In the camera pod of an underwater vehicle, a small camera looks out through a flat window. A ring is wanted round its lens, to fill the space between window and circuit board so that the board cannot be seen from outside.

- Pod bore: 21 mm.
- Window: its back face is the datum.
- Circuit board: its front face lies 6.4 mm behind the datum. The ring must not touch its parts or the glass.
- Lens holder: 14.4 mm across, its front 1 mm behind the datum; the lens itself reaches to 0.6 mm.
- The ring must not cut into a wide view.
- Dry inside, no load but handling.
- 40 a year.

At 40 a year a plain ring is quickest turned from bar. I use 6061, anodised matt black before it is glued in. Left bare, the bright cone faces the window, which mirrors it toward the lens as glare. The anodising adds under 0.01 mm a side, so the ring still slides into the bore.

The outside is turned to 20.9 mm, which slides into the 21 mm bore and, with the anodising on, leaves at least 0.04 mm all round for adhesive. The ring is 5.7 mm long. Set 0.2 mm behind the window, it ends 0.5 mm before the board, so it presses on neither.

The bore is 15 mm, which clears the lens holder by 0.3 mm all round and leaves no broad gap to look through. Toward the window it opens at 45° to 19.8 mm over the first 2.4 mm. The lens sits almost level with the ring's front, so this cone stays out of a wide view.

The model, in FreeCAD:

```python
"""Lens hood, anodised matt black. Its front lies on z = 0, 0.2 mm behind the window's back face, and z points to the circuit board."""

import FreeCAD as App
import Part
from FreeCAD import Vector

BEZEL_LIP = 1.5
GLASS_T = 3
POD_BORES = ((21, 12.5), (15, 41))
GLASS_BACK = BEZEL_LIP + GLASS_T
BOARD_T = 1.6
INSERT_Z, BOARD_FACE = GLASS_BACK + 0.2, POD_BORES[0][1] - BOARD_T  # the hood stands clear of the window
HOOD_L = BOARD_FACE - 0.5 - INSERT_Z
INSERT_D = POD_BORES[0][0] - 0.1
HOOD_BORE = [(9.9, 0), (7.5, 2.4), (7.5, HOOD_L)]
profile = [(INSERT_D / 2, HOOD_L), (INSERT_D / 2, 0), *HOOD_BORE]

wire = Part.makePolygon([Vector(x, 0, z) for x, z in profile + profile[:1]])
result = Part.Face(wire).revolve(Vector(0, 0, 0), Vector(0, 0, 1), 360)
Part.show(result)
```
